Needed: the piece that joins a robotic mower's drive wheel to its gearbox shaft. Datum: shaft axis; z=0 at the wheel's inner face, positive outwards, mm.

- Shaft: Ø10, with a flat 4 from its axis from z=0.5 to its end at z=20.5. An M5 screw in that end holds a washer.
- The wheel's web lies from z=17 to 20.5. It has a Ø16.1 centre hole and three Ø4.4 holes on Ø26.
- The washer, Ø36 and 1.5 thick, must clamp the web. Three Ø3.9×16 screws pass through washer and web.
- Gearbox screw heads reach z=−0.4, at 15.5 from the axis.
- Torque: 3 N m when the wheel stalls, either way. The wheel carries about 23 N of the mower's weight.
- Wet grass, outdoors. 200,000 a year.

A stalled wheel puts 3 N m on the shaft's flat. Its half width is √(5² − 4²) = 3 mm, so the force acts about 2 mm off centre: 1,500 N over 3 × 19.2 mm, or 26 MPa on average if the whole length beds in. That calls for a glass-filled nylon, PA6-GF30, and a hub as long as the space allows, from z=1 to 20.2.

The bore is moulded by two pins that meet in the middle, where it is narrowest. The middle beds first, so the stall torque needs a test.

A 35 mm flange backs the web, and a 15.8 mm spigot centres it. The spigot ends 0.3 mm short of the washer, so the washer clamps the web and not the hub.

Three bosses take the wheel's screws, each loaded with 3,000 / (3 × 13) = 77 N. Ribs tie them to the core and keep the sections thin.

CAD program (CadQuery, mm):

```python
"""Wheel hub. On the gearbox's flatted 10 shaft; its spigot stays short of the washer, which clamps the wheel"""

import math
import cadquery as cq

PILOT_39 = 3.1
SHAFT_D = 10
SHAFT_FLAT = 4
HUB_Z = 1
WEB_Z = 17
HUB_D = 16
HUB_PCD = 26
WASHER_D = 36
WHEEL_WALL = 3.5
HUB_TOP = WEB_Z + WHEEL_WALL - 0.3


def around(radius, count, first=0):
    return [(radius * math.cos(a), radius * math.sin(a)) for a in (math.radians(first + 360 * k / count) for k in range(count))]


def post(x, y, root, tip, d, draft):
    """A round post or hole that is d across at its tip and widens to its root."""
    height = abs(tip - root)
    more = height * math.tan(math.radians(draft))
    return cq.Solid.makeCone(d / 2 + more, d / 2, height, cq.Vector(x, y, root), cq.Vector(0, 0, tip - root))


def rib(x0, x1, y0, y1, root, tip, draft):
    """A rib or slot of that plan at its tip, which thickens to its root."""
    height = abs(tip - root)
    more = height * math.tan(math.radians(draft))
    plane = cq.Plane(((x0 + x1) / 2, (y0 + y1) / 2, root), (1, 0, 0), (0, 0, tip - root))
    return cq.Workplane(plane).rect(x1 - x0 + 2 * more, y1 - y0 + 2 * more).extrude(height, taper=draft)


def flatted(z, more=0.0):
    """The outline of the flatted shaft at z, larger by more all round."""
    r, flat = SHAFT_D / 2 + more, SHAFT_FLAT + more
    y = math.sqrt(r**2 - flat**2)
    return cq.Workplane(origin=(0, 0, z)).moveTo(-flat, -y).threePointArc((r, 0), (-flat, y)).close().val()


hub = (
    cq.Workplane(origin=(0, 0, WEB_Z - 3))
    .circle((WASHER_D - 1) / 2)
    .extrude(3)
    .union(post(0, 0, WEB_Z - 1, HUB_Z, HUB_D - 0.5, 0.6))
    .union(post(0, 0, WEB_Z, HUB_TOP, HUB_D - 0.2, 1))
)
for x, y in around(HUB_PCD / 2, 3):
    hub = hub.union(post(x, y, WEB_Z - 1, HUB_Z + 2, 7.8, 0.6))
for k in range(3):
    hub = hub.union(rib(6, HUB_PCD / 2, -1.5, 1.5, WEB_Z - 1, HUB_Z + 3, 0.6).rotate((0, 0, 0), (0, 0, 1), 120 * k))
hub = hub.faces(">Z").edges().chamfer(0.5)

# the bore is narrowest at its waist, where the mould's two pins meet
waist = (HUB_Z + HUB_TOP) / 2
widening = (HUB_TOP - HUB_Z) / 2 * math.tan(math.radians(0.52))
for end in (HUB_Z, HUB_TOP):
    hub = hub.cut(cq.Workplane(obj=cq.Solid.makeLoft([flatted(waist), flatted(end, widening)])))
for x, y in around(HUB_PCD / 2, 3):
    hub = hub.cut(post(x, y, WEB_Z, HUB_Z, PILOT_39 - 0.15, 0.5))

result = hub
```
